Six M14 screws clamp a robot's aluminium arm to its elbow reducer. Their preload, 75 kN each, would crush the casting under the bare heads. Design what goes between, one piece for each group of three; two a robot, so 600 a year.

From the joint's axis, the three screws stand at (41, 0), (42, 25.2) and (42, -25.2) mm, in 15.5 mm holes. The heads are 21 mm across. The floor that they press on can be milled from 25.5 to 62 mm from the axis and bears 200 MPa. It is 30 mm thick.

The screws are 55 mm long and must keep at least 19 mm in the reducer's thread. The place is open to paint mist and washing.

A bare head bears on π/4 × (21² - 15.5²) = 158 mm², which at 75 kN is 475 MPa, far over the casting's 200.

One plate under all three screws uses the floor between them too. It is a slot shape, 75.5 × 25 mm, with three 15.5 mm holes. That leaves 1,187 mm², so 225 kN presses with 190 MPa if the plate spreads it evenly. The round ends follow the outer screws and keep the corners 61.2 mm from the axis, inside the floor's edge. The straight inner side lies 29.2 mm from it.

C45 sheet of 4.76 mm is hard enough under the heads, and it leaves 55 - 30 - 4.76 = 20.2 mm of screw in the thread. The outline and the holes are laser cut in one go, so there is no tooling. Tumbling takes off the burrs, which would dig into the aluminium, and zinc keeps off rust.

CAD program (CadQuery, mm):

```python
"""Elbow plate."""

import math
import cadquery as cq

CLEAR = {3: 3.4, 4: 4.5, 5: 5.5, 6: 6.6, 8: 9, 10: 11, 12: 13.5, 14: 15.5}


def polar(r, angle):
    return r * math.cos(math.radians(angle)), r * math.sin(math.radians(angle))


ROWS = tuple(p for a in (0, 180) for p in (polar(41, a), polar(49, a - 31), polar(49, a + 31)))
HUB_PLATE_T = 4.76
ROW_PLATE = (50.5, 25)


def row_outline():
    """Round the row of three elbow screws that stands on +x."""
    return (
        cq.Workplane("XY")
        .pushPoints([((ROWS[0][0] + 2 * ROWS[1][0]) / 3, 0)])
        .slot2D(ROW_PLATE[0] + ROW_PLATE[1], ROW_PLATE[1], 90)
    )


outline = row_outline()
holes = ROWS[:3]
d = 14  # RV-40E size

result = (
    outline.extrude(HUB_PLATE_T)
    .faces(">Z")
    .workplane(origin=(0, 0, 0))
    .pushPoints(holes)
    .hole(CLEAR[d])
)
```
